Inside the hand knob of a vacuum pump's air valve, something must hold a rubber disc and press it onto the valve's nose. That holder is your part. It travels with the knob, which an operator screws up by 3 mm to let air in.

The datum is the underside of the knob's roof. The roof is 6 mm thick and has a 5.2 mm hole in its middle. Four air holes surround it, and their inner edges lie 9 mm from the axis. They must stay open.

The nose has a 6 mm hole and a rim 9 mm in diameter. With the knob shut, this rim stands 6 mm below the datum and should sink 0.5 mm into the rubber. The disc is 13.5 mm in diameter and 3 mm thick, and should stay in place without glue.

Vacuum under the rim pulls with at most 6.4 N (0.1 MPa × 64 mm²). Moist air passes all round. Please plan for 500 a year.

The holder has to carry soft rubber at an exact height and leave the air holes free.

It is a small turned piston with a stem. The head is 6 mm high and bears against the knob's roof, so closing force goes straight into the knob. Its diameter of 16 mm stays 1 mm inside the air holes' edges.

A pocket in its lower face, 13 mm wide and 2.5 mm deep, takes the disc. The rubber is 0.5 mm wider than the pocket, so it grips by itself. It is also 0.5 mm thicker than the pocket is deep, and that is the amount by which the nose sinks in when the knob is shut.

The 5 mm stem passes through the roof and takes an M5 nut on top. The nut only has to lift the head against 6.4 N, which is under 1 MPa in the thread. The thread starts 2 mm below the roof's top, so that the nut can tighten fully.

Brass turns easily and doesn't rust in moist air. It is nickel plated, since the stem's end shows above the knob.

The part in CadQuery (millimetres):

```python
"""Ballast plunger. The underside of the knob's roof lies at z = 126, and the stem points up."""

import cadquery as cq

AIR_SEAT = 120
STEM_D, STEM_TOP = 5, 147
KNOB_ROOF = 126
PLUNGER_D = 16
PAD_D = 13
PAD_SEAT = 2.5

result = (
    cq.Workplane("XY", origin=(0, 0, AIR_SEAT))
    .circle(PLUNGER_D / 2)
    .extrude(KNOB_ROOF - AIR_SEAT)
    .faces(">Z")
    .workplane()
    .circle(STEM_D / 2)
    .extrude(STEM_TOP - KNOB_ROOF)
    .faces(">Z")
    .chamfer(0.5)
    .cut(cq.Workplane("XY", origin=(0, 0, AIR_SEAT)).circle(PAD_D / 2).extrude(PAD_SEAT))
)
```
